An arm and two frame tubes meet at each corner of a cargo drone's body, and this part is the lower half of their joint; an upper half closes over the same tubes. The datum is where the axes cross, with x outward along the arm. All tubes are 28.575 mm across. The frame tubes leave at 135° to either side of x and start 24 mm from the datum. The arm starts at x = 8, droops 2° about x = 24, and must be fixed exactly in roll and depth. A flat plate lies 16.5 mm below the axes. Under it, an M4 screw at x = -35.8 carries a cargo rack, with up to 75 N. Three leads, up to 3.4 mm thick, arrive through the arm and go on into a frame tube or inboard along -x. The rotor lifts 118 N at x = 323. It works outdoors; 400 are needed a year.

The rotor bends the arm by 118 N x 0.283 m = 33 N m at the clamp's face, x = 40. I mill the part from 6061 and anodise it; 400 a year do not call for a casting tool, and the bores need machining anyway.

The half-bores are 28.6 mm and hold up to 32 mm of the arm and 39 mm of each frame tube. The half stops 1 mm short of the middle, so that six M3 screws in its 8 mm flange squeeze the tubes. A 3 mm dowel hole at x = 24 sets the arm's roll and depth.

Instead of a solid block, eight 6.5 mm posts, tapped M3, reach down to the plate. The rack's post is 9 mm across to hold its M4 thread. A 32 mm well in the middle lets the leads turn, and a 12 mm wide channel leads them inboard. Sharp rims would chafe the leads in flight, so I round those that the leads cross to 0.5 mm: the well's toward the frame tubes, and both ends of the channel. The arm's tube covers the rest of the well's rim, and the edges along the gap between the halves, which the leads don't cross, are only deburred. I ask the upper half's designer for the same rounds.

The model, in FreeCAD:

```python
"""Lower corner clamp."""

import math

import FreeCAD as App
import Part
from FreeCAD import Vector

M3_DEPTH = 7.5
DOWEL_D = 3
HALF_GAP = 16.5
CLAMP_BORE = 28.6
SLIT, FLANGE_Z, POST_D = 1, 9, 6.5
ARM_HUMP_R, FRAME_HUMP_R = 16.4, 16
CORNER_FACE = 40
ROOT_GRIP = 32
ROOT_DOWEL_X = ROOT_GRIP / 2                    # a dowel in each lower clamp sets the root tube's roll and depth
CORNER_HALF = [(CORNER_FACE, 23.3), (-28.5, 60.5), (-62, 27), (-42.5, 7.5)]
OUTER_POSTS, INNER_POST = [(23.8, 26), (2.7, 28.6), (-17, 46.5), (-47.8, 18)], (-35.8, 0)
RACK_POST_D = 9                                 # the lower clamps' inner posts are tapped M4 for the cargo rack or sling
CORNER_SCREWS = [(34.5, 18.8), (-25.8, 52.8), (-52.8, 25.8)]
WING_L, WELL_R, WELL_Z, WELL_BOSS_R, CHANNEL_R = 63, 16, 15.3, 20, 6     # cable well and channel
RIM_R, FLARE_X = 0.5, -42.54                    # rims that the leads cross; the channel's outer round ends just outside the face, to stay on its flat
ARM_DROP = 2                                    # degrees below level


def both_sides(points):
    """The points and their mirror images across the x axis."""
    return [(x, s * y) for x, y in points for s in ((1, -1) if y else (1,))]


def closed(half):
    """An outline that is symmetric about the x axis."""
    return [*half, *[(x, -y) for x, y in reversed(half)]]


def outline(points):
    return Part.Face(Part.makePolygon([*points, points[0]]))


def rod(radius, start, end):
    """A cylinder from one point to another."""
    way = Vector(*end) - Vector(*start)
    return Part.makeCylinder(radius, way.Length, Vector(*start), way)


def block(x, y, z):
    """A box between two values on each axis."""
    return Part.makeBox(abs(x[1] - x[0]), abs(y[1] - y[0]), abs(z[1] - z[0]), Vector(min(x), min(y), min(z)))


def turned(profile):
    """A body of revolution about x from (radius, x) corners."""
    face = outline([Vector(x, 0, r) for r, x in profile])
    return face.revolve(Vector(0, 0, 0), Vector(1, 0, 0), 360)


def arm_axis(face):
    """The arm's axis in its clamp, from the clamp's outer face."""
    drop = App.Placement(Vector(face - ROOT_GRIP / 2, 0, 0), App.Rotation(Vector(0, 1, 0), ARM_DROP))
    return drop * App.Placement(Vector(ROOT_GRIP / 2, 0, 0), App.Rotation())


def lead_way(start, end):
    """The room of the frame tubes, the well and the channel, with rounded rims; one half is built, and mirrored."""
    channel_x = -35                             # the channel's mouth is a full round from here outwards
    half = rod(CLAMP_BORE / 2, [1.1 * c for c in start], [1.1 * c for c in end])
    half = half.fuse(rod(WELL_R, (0, 0, -WELL_Z), (0, 0, WELL_Z)))
    half = half.fuse(rod(CHANNEL_R, (channel_x, 0, 0), (0, 0, 0)))
    half = half.common(block((-80, 80), (0, 80), (-20, -SLIT / 2)))
    rims = [e for e in half.Edges if isinstance(e.Curve, Part.BSplineCurve)]
    half = half.makeFillet(RIM_R, rims)

    mouth = rod(CHANNEL_R + RIM_R + 0.2, (-50, 0, 0), (FLARE_X, 0, 0))
    mouth = mouth.fuse(rod(CHANNEL_R, (-45, 0, 0), (channel_x, 0, 0)))
    mouths = [e for e in mouth.Edges if isinstance(e.Curve, Part.Circle)
              and abs(e.Curve.Radius - CHANNEL_R) < 0.01 and abs(e.CenterOfMass.x - FLARE_X) < 0.01]
    mouth = mouth.makeFillet(RIM_R, mouths)

    return half.fuse(half.mirror(Vector(0, 0, 0), Vector(0, 1, 0))).fuse(mouth)


WING = WING_L * math.sqrt(0.5)
CORNER_FRAMES = [((-2, 2 * s, 0), (-WING, WING * s, 0)) for s in (1, -1)]
face = CORNER_FACE

part = rod(ARM_HUMP_R, (0, 0, 0), (face, 0, 0))
for start, end in CORNER_FRAMES:
    part = part.fuse(rod(FRAME_HUMP_R, start, end))
part = part.cut(block((-80, 80), (-80, 80), (-FLANGE_Z / 2, 20)))

flange = outline([Vector(x, y, -FLANGE_Z) for x, y in closed(CORNER_HALF)]).extrude(Vector(0, 0, FLANGE_Z - SLIT))
corners = [e for e in flange.Edges if e.BoundBox.ZLength > 1]
part = part.fuse(flange.makeFillet(3, corners))

posts = [rod(POST_D / 2, (x, y, -HALF_GAP), (x, y, -FLANGE_Z)) for x, y in both_sides(OUTER_POSTS)]
posts.append(rod(WELL_BOSS_R, (0, 0, -HALF_GAP), (0, 0, -FLANGE_Z)))
posts.append(rod(RACK_POST_D / 2, (*INNER_POST, -HALF_GAP), (*INNER_POST, -FLANGE_Z)))
part = part.multiFuse(posts).removeSplitter()

seat = turned([(0, 2), (CLAMP_BORE / 2, 2), (CLAMP_BORE / 2, -ROOT_GRIP - 1), (CLAMP_BORE / 2 - 2, -face), (0, -face)])
part = part.cut(seat.transformed(arm_axis(face).toMatrix()))
part = part.cut(lead_way(*CORNER_FRAMES[0]))

for x, y in both_sides(OUTER_POSTS):
    part = part.cut(rod(1.5, (x, y, -HALF_GAP), (x, y, M3_DEPTH - HALF_GAP)))
part = part.cut(rod(DOWEL_D / 2, (face - ROOT_DOWEL_X, 0, 0), (face - ROOT_DOWEL_X, 0, -HALF_GAP)))
part = part.cut(rod(2, (*INNER_POST, -HALF_GAP), (*INNER_POST, M3_DEPTH - HALF_GAP)))
for x, y in both_sides(CORNER_SCREWS):
    part = part.cut(rod(1.5, (x, y, -SLIT), (x, y, -SLIT - FLANGE_Z)))

result = part.removeSplitter()
Part.show(result)
```
